The hollow, earthed aluminium base of a countertop spice grinder has to be closed from below, so that no finger reaches the mains terminals while cooling air for a 650 W motor still gets in; no opening may be wider than 4 mm. With the base's bottom rim as z = 0, the opening is 127 mm across, and the part rests on three bosses, 8 mm wide, whose faces lie 1 mm above the rim and are tapped M4 at radius 58 mm, 120 degrees apart. A rubber foot 20 mm across is screwed up against it at each boss and carries a third of the 2.8 kg machine, about 9 N; in each foot a steel sleeve, 6 mm outside and 4.3 mm inside, takes the screw's clamping force straight to the part, so that it doesn't hang on the rubber; 20,000 are needed a year.

Metal suits a closure beside mains wiring: it doesn't burn, and the foot screws earth it. I use galvanised DX51D sheet, 1 mm thick, which lies flush with the rim on its recessed bosses. The disc is 126 mm across, 0.5 mm clear all round.

Air comes through 18 radial slots, 22 x 3 mm, centred at radius 32 mm. They are narrower than the 4 mm limit and give about 1,150 mm² of opening. They end at radius 43 mm, and the feet begin at 48 mm, so no foot covers a slot. At the slots' inner ends almost 5 mm of sheet remains between neighbours.

Three 4.5 mm holes pass the M4 screws. Everything is a plain cut through flat sheet, so one press stroke pierces and blanks the part, and tumbling takes off the burrs.

The model, in FreeCAD:

```python
"""Bottom cover."""

import FreeCAD as App
import Part
from FreeCAD import Vector

M4_CLEAR = 4.5
FOOT_R, FOOT_ANGLE, FEET = 58, 60, 3
COVER_D, COVER_T = 126, 1
INLET_R, INLET_L, INLET_W, INLETS = 32, 22, 3, 18  # air slots in the cover

origin, z_axis = Vector(0, 0, 0), Vector(0, 0, 1)

cover = Part.makeCylinder(COVER_D / 2, COVER_T)

foot_hole = Part.makeCylinder(M4_CLEAR / 2, COVER_T, Vector(FOOT_R, 0, 0))
holes = [
    foot_hole.rotated(origin, z_axis, FOOT_ANGLE + i * 360 / FEET)
    for i in range(FEET)
]

r = INLET_W / 2
x1 = INLET_R - INLET_L / 2 + r
x2 = INLET_R + INLET_L / 2 - r
outline = Part.Wire(
    [
        Part.LineSegment(Vector(x1, -r, 0), Vector(x2, -r, 0)).toShape(),
        Part.Arc(Vector(x2, -r, 0), Vector(x2 + r, 0, 0), Vector(x2, r, 0)).toShape(),
        Part.LineSegment(Vector(x2, r, 0), Vector(x1, r, 0)).toShape(),
        Part.Arc(Vector(x1, r, 0), Vector(x1 - r, 0, 0), Vector(x1, -r, 0)).toShape(),
    ]
)
inlet = Part.Face(outline).extrude(Vector(0, 0, COVER_T))
inlets = [inlet.rotated(origin, z_axis, i * 360 / INLETS) for i in range(INLETS)]

result = cover.cut(holes + inlets)
Part.show(result)
```
